- Closes the rear of a servo motor; taken off to reach the resolver.
- Datum: the rear housing's end face and the shaft axis.
- The housing has a round opening, 59 mm across, and M4 threads at (±31, ±14.5) mm.
- A flat rubber gasket, 1.5 mm thick, lies between the two and must end up 1.2 mm thick.
- The housing is about 71.3 mm wide at this face, with round notches at three corners. The fourth, at the top, is full. The flat top lies 39.7 mm from the axis, and the other three sides 35.7 mm.
- Inside, nothing stands out past the end face.
- Outside, 30 mm is free behind the face, within an 80 mm square.
- IP64, -15 to 40 °C. No load but its screws.
- Yearly need: 20,000.

A thin, domed lid at this volume is a pressure die casting. In A380 it needs no machining except four drilled holes.

- Four bosses round the screw holes stand 1.2 mm above the gasket face. They meet the housing metal to metal, so the screws cannot crush the gasket past 20%.
- A lip 57.6 mm across and 3 mm high guides the cover into the 59 mm opening. It reaches 1.8 mm into it and tapers by 6° for easy entry. It has at least 0.8 mm of play all round, so the screws, with 0.25 mm in their holes, set the cover's final place.
- The edge is 4.5 mm thick where the screw heads bear, without the bosses. The middle rises another 4 mm as a shallow dome, level with the tops of the heads.
- The inside follows the dome and leaves a 2.8 mm wall, which avoids a thick centre in the casting.
- The outline follows the housing's two sides, bottom and three notches. It is alike at all four corners, so the housing's top stands 4 mm above it and the housing's full corner stays bare outside the gasket.

The part in CadQuery (millimetres):

```python
"""Cover. Z runs along the shaft axis and points into the motor; z = 0 is the gasket face, 1.2 mm behind the housing's end face."""

import math
import cadquery as cq

HALF = 36                       # shaft height, half the square
FLAT = 21                       # half the width of each flat
NOTCH_R = 12.5
EDGE_R = 2
DRAFT = 0.6                     # outside of the housings
REAR_L = 32
GASKET_GAP = 1.2
COVER_T, DOME_H, DOME_HALF, DOME_BLEND, COVER_WALL = 4.5, 4, 26, 0.8, 2.8
COVER_SCREW_AT = (31, 14.5)
LIP_D, LIP_H, LIP_T, LIP_ROOT = 57.6, 3, 2.5, 0.6
STOP_D = 6.5                    # bosses round the screws set the gasket's squeeze
SCREWS = {2: (3.8, 2, 0.4, 1.6, 2.4), 3: (5.5, 3, 0.5, 2.5, 3.4), 4: (7, 4, 0.7, 3.3, 4.5)}
CORNERS = ((1, 1), (-1, 1), (-1, -1), (1, -1))


def tan(degrees):
    return math.tan(math.radians(degrees))


COVER_SCREWS = [(sx * COVER_SCREW_AT[0], sy * COVER_SCREW_AT[1]) for sx, sy in CORNERS]


def half_section(points):
    """A closed outline of (radius, z) to revolve or extrude; a third number rounds that corner."""
    outline = [p[:2] for p in points]
    section = cq.Sketch().polygon(outline + outline[:1])
    for x, y, radius in [p for p in points if len(p) == 3]:
        section = section.reset().vertices(cq.selectors.NearestToPointSelector((x, y, 0))).fillet(radius)
    return section.reset()


def cast_spigot(d, z, height, angle, root):
    """A drafted round that rises from the face at z, with a radius at its root."""
    rim = d / 2 + root
    section = half_section([(0, z - 1), (rim, z - 1), (rim, z), (d / 2, z, root), (d / 2 - height * tan(angle), z + height), (0, z + height)])
    return cq.Workplane("XZ").placeSketch(section).revolve(360, (0, 0, 0), (0, 1, 0))


def cross(inset=0):
    """The body's section: a square with a round notch in its corners."""
    side = 2 * (HALF - inset)
    notch = 2 * (HALF - FLAT)
    return (
        cq.Sketch()
        .rect(side, side)
        .rarray(side, side, 2, 2)
        .rect(notch, notch, mode="s")
        .reset()
        .vertices(cq.selectors.BoxSelector((-FLAT - 1, -FLAT - 1, -1), (FLAT + 1, FLAT + 1, 1)))
        .fillet(NOTCH_R + inset)
        .reset()
        .vertices("<X or >X or <Y or >Y")
        .fillet(max(EDGE_R - inset, 1))
        .reset()
    )


COVER_INSET = REAR_L * tan(DRAFT)

reach = math.hypot(HALF, FLAT)
radius = (reach ** 2 + DOME_H ** 2) / (2 * DOME_H)
crown = -COVER_T - DOME_H
deep = COVER_T + DOME_H + 1

cover = cq.Workplane("XY").placeSketch(cross(COVER_INSET)).extrude(-deep, taper=3)
cover = cover.intersect(cq.Workplane("XY", origin=(0, 0, crown + radius)).sphere(radius))

# flats for the screws
flat_section = half_section([
    (DOME_HALF + 0.6, -COVER_T, 0.8),
    (DOME_HALF - 1.2, crown - 1),
    (HALF + 2, crown - 1),
    (HALF + 2, -COVER_T),
])
flat = cq.Workplane("XZ", origin=(0, HALF, 0)).placeSketch(flat_section).extrude(2 * HALF)
cover = cover.cut(flat).cut(flat.mirror("YZ"))

cover = (
    cover.faces("%SPHERE")
    .edges()
    .filter(lambda edge: all(v.Z > crown + 0.5 for v in edge.Vertices()))
    .fillet(DOME_BLEND)
)

# lip and hollow
cover = cover.union(cast_spigot(LIP_D, 0, LIP_H, 6, LIP_ROOT))
cover = cover.union(
    cq.Workplane("XY").pushPoints(COVER_SCREWS).circle(STOP_D / 2).extrude(GASKET_GAP, taper=5)
)

inner = LIP_D / 2 - LIP_T
hollow_r = radius - COVER_WALL
hollow_angle = math.asin((inner - 3) / hollow_r)


def on_hollow(angle):
    return (hollow_r * math.sin(angle), crown + radius - hollow_r * math.cos(angle))


hollow = (
    cq.Workplane("XZ")
    .moveTo(0, crown + COVER_WALL)
    .threePointArc(on_hollow(hollow_angle / 2), on_hollow(hollow_angle))
    .lineTo(inner, 0)
    .lineTo(inner + 0.3, LIP_H)
    .lineTo(0, LIP_H)
    .close()
    .revolve(360, (0, 0, 0), (0, 1, 0))
)
cover = cover.cut(hollow)

screw_holes = (
    cq.Workplane("XY", origin=(0, 0, GASKET_GAP))
    .pushPoints(COVER_SCREWS)
    .circle(SCREWS[4][4] / 2)
    .extrude(-GASKET_GAP - COVER_T)
)

result = cover.cut(screw_holes)
```
